- This wheel carries a greenhouse trolley on heating pipes and keeps it on them.
- Pipe: 51 diameter, two at 550 centres, one such wheel on each at both axles.
- Axle: 25.4 bar with a 1/4 in square key, whose top is 15.45 from the axle's centre. Datum: the outer end of the axle bearing's ring.
- From there the pipe's centre is 70.2 outward, and the hub of a 200 mm rubber-tyred floor wheel begins at 105.2. Tyre and hub start in the same plane.
- An end bolt keeps the floor wheel and this part on the axle. Its washer stops against the axle's end, 142.2 from the datum; the wheel's hub is 37 long.
- With the floor wheel on concrete, this part must just meet pipe tops 60 above it.
- The tyre must never rub on the pipe.
- Load 2.2 kN at worst; 38 N m peak on a driven axle.
- Wet, dirty pipes. 800 a year.

The tread's radius follows from the floor wheel: 100 − 60 = 40, so 80 diameter. The length of 105 fills the space between bearing ring and wheel hub but for 0.2, so no spacers are needed.

The guiding flange is at the outer end, between pipe and tyre. It is 100 in diameter and reaches 10 below the pipe's top. There the pipe is 20.2 to each side of its centre, and the flange's face stands 25 from it, which leaves 4.8 of play. With the flange against the pipe, the tyre still has 4.7. A short cone leads from the tread into the flange.

I turn it from C45, which resists wear on steel pipe better than mild steel. Tread, flange and 25.45 bore are cut in one chucking, so they run true to each other. The keyway is then broached right through, to 15.6 from the centre. A phosphate coat adds little thickness in the bore.

The model, in build123d:

```python
"""Rail roller. z is the axle's line and points outward; z = 0 is the inner end, 0.2 outward of the bearing ring's end."""

from functools import cache
from build123d import *

AXLE_BORE = 25.45
RAIL_ROLLER_D, RAIL_ROLLER_L = 80, 105  # runs on 51 mm heating pipe at 550 centres
RAIL_FLANGE_D, RAIL_FLANGE_W, RAIL_FLANGE_LAND = 100, 13, 10  # the flanges leave 4.8 of play to each side; with a flange on the pipe its tyre is still 4.7 clear
KEY_W = 6.35
KEY_TOP = 15.6


def turned(*profile):
    """A solid of revolution about z from (radius, z) corners."""
    with BuildPart() as part:
        with BuildSketch(Plane.XZ):
            Polygon(*profile, align=None)
        revolve(axis=Axis.Z)
    return part.part


RAIL_ROLLER_PROFILE = [(RAIL_ROLLER_D / 2 - 1.5, 0), (RAIL_ROLLER_D / 2, 1.5), (RAIL_ROLLER_D / 2, RAIL_ROLLER_L - RAIL_FLANGE_W),
                       (RAIL_FLANGE_D / 2, RAIL_ROLLER_L - RAIL_FLANGE_LAND), (RAIL_FLANGE_D / 2, RAIL_ROLLER_L - 0.5), (RAIL_FLANGE_D / 2 - 0.5, RAIL_ROLLER_L)]


@cache
def make_rail_roller():
    r = AXLE_BORE / 2
    with BuildPart() as part:
        add(turned((r, 0.5), (r + 0.5, 0), *RAIL_ROLLER_PROFILE, (r + 0.5, RAIL_ROLLER_L), (r, RAIL_ROLLER_L - 0.5)))
        Box(KEY_TOP, KEY_W + 0.05, RAIL_ROLLER_L, align=(Align.MIN, Align.CENTER, Align.MIN), mode=Mode.SUBTRACT)
    return part.part


result = make_rail_roller()
```
